This is the roof of a toy quadcopter, and the side that buyers see. Heights are from the seam with the lower half, places from the aircraft's middle.

Rotor tubes, 5.6 mm across, rise to 6.8 mm at (±76.5, ±76.5). A motor cap stands 9.45 mm inboard of each, 34° from x, about 12.4 mm over its six ribs at the roof, with a 4.6 mm wire duct centred 4.3 mm inboard of its axis; its flange top lies at 3.8 mm and must be held down. Guard roots 2 mm thick slide in at the seam from outside, on lines 48° from x, fanning 51° either way. Along each arm, 39° from x, a coloured lens 0.9 mm thick, a 33 × 9 mm parallelogram, sits over the lights, 20 to 59 mm inboard of the rotor. A 4.8 × 11.6 mm power key moves at the middle. Plug wires reach 8.1 mm at x = ±13.2. The lower half's rim has a tongue 0.8 mm high, 0.6 mm inside the outline, and its arm columns have sockets 3.7 mm across and 1 mm deep for the roof's bosses.

Screws of 1.7 × 6 mm come from below, heads seated at −2.4 mm: two a drive, 16.9 mm inboard and 4.2 mm off its line, and one on each arm, 70.5 mm inboard and 1 mm toward nose or tail. Lift: 0.5 N a rotor. We need 100,000 a year.

A visible cover with light loads suits ABS, injection moulded, with a 1.2 mm wall. All screws enter from below into blind bosses, so the roof stays clear of screw heads. Ribs as thick as the wall would show on it as sink marks, so they are about 0.7 mm thick where they meet the roof. The arm screws reach only 3.6 mm, but holes that ended at 6.7 mm would leave 1.1 mm of solid boss under the roof and sink it too; these run up to 7.8 mm, level with the ceiling there. Beside the drive boss nearer nose or tail, a 2.2 mm web stays: that boss already runs into the side wall, so a thin web would vanish inside it, spare no sink mark and leave knife edges of steel in the mould. The mould gives the roof and its sides a fine texture, to hide what these webs, the lens fences and all the bosses leave, for the bosses' walls are 1.2 to 1.3 mm thick.

The arms stand 5 mm above the seam, which puts their ceiling at 3.8 mm, right on the caps' flanges. The centre rises to a crease at 11.6 mm and falls 7° to each side. At x = 13.2 mm its inside is still about 8.8 mm high, which clears the plug wires.

Holes have about 0.2 mm of play a side round the tubes and 0.12 mm round the tapered caps, and flared lead-ins underneath, because eight parts must find their holes at once when the shell goes down. Each window has a bevelled rim, with a fence below it that grips the lens. A rebate in the rim takes the lower half's tongue. Fan-shaped slots across the pods admit the guard roots, with a rib above each root to hold it down.

The part in build123d (millimetres):

```python
"""Upper shell. The nose points to -y.

Places (u, v) are from a rotor axis: u outward along the arm or drive, v across it, toward the nose in front and the tail behind.
"""

import math
from functools import cache
from build123d import *

ROTOR_XY = 76.5  # rotor axes from the middle, both ways
ARM_ANGLE = 39  # arm from x
DRIVE_ANGLE = 34  # line from motor to rotor, from x
GUARD_ANGLE = 48  # middle spoke from x
ROOF = 1.2  # the mould gives its outside a fine texture, which the model leaves out
RIB = 0.6  # at the free edge; the draft makes it about 0.7 at the roof
DRAFT, FINE_DRAFT = 1.0, 0.6  # on ribs, bosses and hidden walls; in holes and on slender posts
SEAM_GROOVE = 0.25
LIP_H, LIP_INSET, LIP_PLAY = 0.8, 0.58, 0.05  # the lower rim's tongue stands in a rebate of the upper rim
LEAD_IN = 0.4  # height of the flares under the roof's holes
EDGE_R = 0.4
ARM_TOP = 5.0
CREASE, ROOF_FALL = 11.6, 7  # height of the roof's crease, and its fall to each side in degrees
UPPER_LEAN = 3.5
NOSE_Y = 33.5  # nose and tail from the middle
ARM_OUTLINE = [(-81, -9.1, 0.8), (-9.5, -6.7, 14), (2, -12, 7), (14.6, -0.6, 2.2), (11.4, 5.6, 14), (6.4, 10.9, 3.5), (-14, 8.6, 30),
               (-72.6, 9.1), (-73.9, 10.3), (-81, 10.5, 0.8)]  # u, v, corner radius
STEP_OUTLINE = [(-72.6, -12.4), (-63.4, 2.8), (-66.8, 13), (20, 13), (20, -15)]  # where the arm lies lower than the centre
FACET_WAYS, FACET_FROM, FACET_FALL = (-48, 35), 3.2, 12  # the two slopes on a pod's tip
WINDOW = [(-59, -4.4, 1.4), (-25.8, -3.7, 1.6), (-20, 5.2, 1.4), (-52.8, 5.4, 1.6)]
WINDOW_BEVEL, WINDOW_SINK, WINDOW_LIP = 0.8, 0.6, 1.6  # width and depth of the bevel; thickness of the rim
BUTTON_W, BUTTON_L, BUTTON_PLAY = 4.8, 11.6, 0.3
BUTTON_UNDER = 8.5
PILOT_D = 1.2
BOSS_D = 3.5
PILOT_TOP_Z = 4.2
ROOT_SCREW = (-70.5, 1)
SPIGOT = 1.0  # the root boss enters its column by this much
MODULE = 0.3
PINION_TEETH = 11
GEAR_TEETH = 52
CENTRES = MODULE * (PINION_TEETH + GEAR_TEETH) / 2
TUBE_D = 5.6
EAR_U = -16.9
EAR_V = 4.2
CAP_R = 5.4
CAP_RIB_D = 2.6
CAP_RIB_R = 4.8
DUCT_D = 4.4
DUCT_R = 4.3
SPOKE_ANGLE = 51
ROOT_W = 2.6
ROOT_H = 2.0
ROOT_PLAY = 0.1
HOLD_DOWN_R, HOLD_DOWN_L = 4, 10  # a rib under the roof, over the root's inner end
LENS_Z, LENS_T = ARM_TOP - WINDOW_LIP, 0.9


def tan(degrees):
    return math.tan(math.radians(degrees))


def polar(r, degrees):
    return r * math.cos(math.radians(degrees)), r * math.sin(math.radians(degrees))


def outline(corners, z, inset=0.0):
    """A closed wire at height z through corners (x, y, radius), moved inward by inset."""
    points = [Vector(c[0], c[1], z) for c in corners]
    sense = math.copysign(1, sum(a.X * b.Y - b.X * a.Y for a, b in zip(points, points[1:] + points[:1])))
    bends = []
    for k, point in enumerate(points):
        a, b = (point - points[k - 1]).normalized(), (points[(k + 1) % len(points)] - point).normalized()
        turn = math.atan2(a.cross(b).Z, a.dot(b)) * sense
        point += Vector(0, 0, sense).cross(a + b) * (inset / (1 + a.dot(b)))
        r = max(corners[k][2] - math.copysign(1, turn) * inset, 0.2) if len(corners[k]) > 2 else 0
        reach = r * math.tan(abs(turn) / 2)
        bends.append((point - a * reach, point + (b - a).normalized() * (r / math.cos(turn / 2) - r), point + b * reach) if r else (point,))
    edges = []
    for bend, following in zip(bends, bends[1:] + bends[:1]):
        edges += [Edge.make_three_point_arc(*bend)] if len(bend) > 1 else []
        edges.append(Edge.make_line(bend[-1], following[0]))
    return Wire(edges)


def prism(corners, *levels):
    """A solid on that outline through levels (z, inset)."""
    return Solid.make_loft([outline(corners, *level) for level in levels], ruled=True)


def drafted(corners, root, end, draft=DRAFT, inset=0.0):
    """A rib or pocket that has the outline at its end, and grows toward its root."""
    return prism(corners, (root, inset - abs(end - root) * tan(draft)), (end, inset))


def pin(at, d, root, end, draft=DRAFT):
    """A boss or cored hole that is d across at its end, and grows toward its root."""
    height, plane = abs(end - root), Plane((*at, root), z_dir=(0, 0, end - root))
    return Solid.make_cone(d / 2 + height * tan(draft), d / 2, height, plane) if draft else Solid.make_cylinder(d / 2, height, plane)


def oblong(x0, x1, y0, y1, *radius):
    return [(x0, y0, *radius), (x1, y0, *radius), (x1, y1, *radius), (x0, y1, *radius)]


ON_ARM, ON_DRIVE, ON_GUARD = (Pos(ROTOR_XY, ROTOR_XY) * Rot(0, 0, a) for a in (ARM_ANGLE, DRIVE_ANGLE, GUARD_ANGLE))
EARS = [(EAR_U, -EAR_V), (EAR_U, EAR_V)]


def fourfold(frame, *solids):
    """Features of the rear left arm, mirrored onto all four."""
    rear = [copy for s in solids for copy in (frame * s, (frame * s).mirror(Plane.YZ))]
    return rear + [s.mirror(Plane.XZ) for s in rear]


def frame_outline():
    quarter = [(*tuple((ON_ARM * Pos(u, v)).position)[:2], *r) for u, v, *r in ARM_OUTLINE]
    rear = quarter + [(0, NOSE_Y)] + [(-x, y, *r) for x, y, *r in quarter[::-1]]
    return rear + [(-x, -y, *r) for x, y, *r in rear]


def top_edges(shape):
    """Where a shape's upward faces meet its side walls."""
    sides = {e for f in shape.faces() if 0 < f.normal_at().Z < 0.2 for e in f.edges()}
    return [e for f in shape.faces() if f.normal_at().Z > 0.9 for e in f.edges() if e in sides]


def half_body(arm_height, centre_height, fall, lean, depth):
    """One half of the airframe above the seam; with a depth, the surface that far under its skin."""
    top = centre_height + 1
    foot = [(-1, depth - tan(lean))] if depth else [(0, SEAM_GROOVE), (SEAM_GROOVE, SEAM_GROOVE * tan(lean))]
    block = prism(frame_outline(), *foot, (top, depth + top * tan(lean)))
    with BuildPart() as centre:
        add(block)
        for side in (-1, 1) if fall else (0,):
            split(bisect_by=Plane((0, 0, centre_height - depth), z_dir=(side * tan(fall), 0, 1)), keep=Keep.BOTTOM)
        split(bisect_by=Plane.XY.offset(arm_height / 2), keep=Keep.TOP)
        add(fourfold(ON_ARM, prism(STEP_OUTLINE, (0, arm_height * tan(lean) - depth), (top, (arm_height - top) * tan(lean) - depth))), mode=Mode.SUBTRACT)
        if not depth:
            fillet(top_edges(centre), EDGE_R)
    with BuildPart() as body:
        add(block)
        split(bisect_by=Plane.XY.offset(arm_height - depth), keep=Keep.BOTTOM)
        if not depth:
            fillet(top_edges(body), EDGE_R)
        for way in FACET_WAYS:
            slope = Rot(0, 0, way) * Pos(FACET_FROM, 0, arm_height - depth) * Rot(0, FACET_FALL, 0)
            add(fourfold(ON_ARM, slope * Solid.make_box(16, 36, 6, Plane((-1, -18, 0)))), mode=Mode.SUBTRACT)
        add(centre.part)
    return body.part


@cache
def upper_body(depth=0.0):
    return half_body(ARM_TOP, CREASE, ROOF_FALL, UPPER_LEAN, depth)


def window_cuts():
    return fourfold(ON_ARM, prism(WINDOW, (ARM_TOP + 0.1, -0.1), (ARM_TOP - WINDOW_SINK, WINDOW_BEVEL), (LENS_Z, WINDOW_BEVEL + 0.02)))


def guard_slot(root, end):
    """The fan-shaped slot across a pod's nose."""
    apex, (x, y) = -(ROOT_W / 2 + ROOT_PLAY) / math.sin(math.radians(SPOKE_ANGLE)), polar(20, SPOKE_ANGLE)
    return drafted([(apex, 0), (apex + x, -y), (18, -y), (18, y), (apex + x, y)], root, end, 3)


def upper_notches():
    """The guards' slots."""
    return fourfold(ON_GUARD, guard_slot(-1, ROOT_H + ROOT_PLAY))


def rim_rebate():
    """Takes the lower shell's tongue."""
    top = LIP_H + 0.1
    return drafted(frame_outline(), -1, top, inset=LIP_INSET - LIP_PLAY + 0.02) - drafted(frame_outline(), top, -1, inset=ROOF + 0.2)


def cap_posts(play, root, end, draft, edge=0.0):
    """Body, six ribs and wire duct of a motor cap."""
    circles = [((0, 0), 2 * CAP_R), ((-DUCT_R, 0), DUCT_D)] + [(polar(CAP_RIB_R, 30 + 60 * k), CAP_RIB_D) for k in range(6)]
    posts = [pin(at, d + 2 * play, root, end, draft) for at, d in circles]
    body, *others = [post.chamfer(edge, None, post.faces().sort_by(Axis.Z)[-1].edges()) if edge else post for post in posts]
    return body.fuse(*others)


def button_outline(grow):
    return oblong(-BUTTON_W / 2 - grow, BUTTON_W / 2 + grow, -BUTTON_L / 2 - grow, BUTTON_L / 2 + grow, 0.7 + grow)


ceiling, sunk = ARM_TOP - ROOF, ARM_TOP - ROOF / 2
with BuildPart() as fittings:
    add(fourfold(ON_DRIVE, *(pin(ear, BOSS_D, sunk, 0) for ear in EARS)))
    add(fourfold(ON_DRIVE, drafted(oblong(EAR_U - 1.1, EAR_U + 1.1, EAR_V, EAR_V + 3.4), sunk, 0.4)))  # fills the crevice between boss and wall
    add(fourfold(ON_DRIVE, drafted(oblong(EAR_U - RIB / 2, EAR_U + RIB / 2, -EAR_V - 5, -EAR_V), sunk, 0.4)))
    add(fourfold(ON_ARM, pin(ROOT_SCREW, BOSS_D, CREASE, -SPIGOT)))
    foot = LENS_Z - LENS_T
    fence = prism(WINDOW, (sunk, -ROOF - 0.05), (foot, -ROOF)) - prism(WINDOW, (LENS_Z, 0), (foot + 0.3, 0), (foot, -0.2))
    add(fourfold(ON_ARM, fence))
    add(fourfold(ON_GUARD, drafted(oblong(HOLD_DOWN_R, HOLD_DOWN_R + RIB, -HOLD_DOWN_L / 2, HOLD_DOWN_L / 2), sunk, ROOT_H + ROOT_PLAY)))
    add(upper_body(ROOF / 2), mode=Mode.INTERSECT)
with BuildPart() as shell:
    add(upper_body())
    add(upper_body(ROOF), mode=Mode.SUBTRACT)
    add(fittings.part)
    add(rim_rebate(), mode=Mode.SUBTRACT)
    add(window_cuts() + upper_notches(), mode=Mode.SUBTRACT)
    for levels in ((ceiling - 0.5, ARM_TOP + 1, 0), (ceiling - 0.1, ceiling + LEAD_IN, 30)):  # holes for cap and shaft tube, and their lead-ins
        add(fourfold(ON_DRIVE, Pos(-CENTRES, 0) * cap_posts(0.22, *levels), pin((0, 0), TUBE_D + 0.4, *levels)), mode=Mode.SUBTRACT)
    add(prism(button_outline(BUTTON_PLAY), (BUTTON_UNDER, 0), (CREASE + 1, 0)), mode=Mode.SUBTRACT)
    add(fourfold(ON_DRIVE, *(pin(ear, PILOT_D, 0, PILOT_TOP_Z, FINE_DRAFT) for ear in EARS)), mode=Mode.SUBTRACT)
    add(fourfold(ON_ARM, pin(ROOT_SCREW, PILOT_D, -SPIGOT, PILOT_TOP_Z + 3.6, FINE_DRAFT)), mode=Mode.SUBTRACT)  # cored up to the ceiling

result = shell.part
```
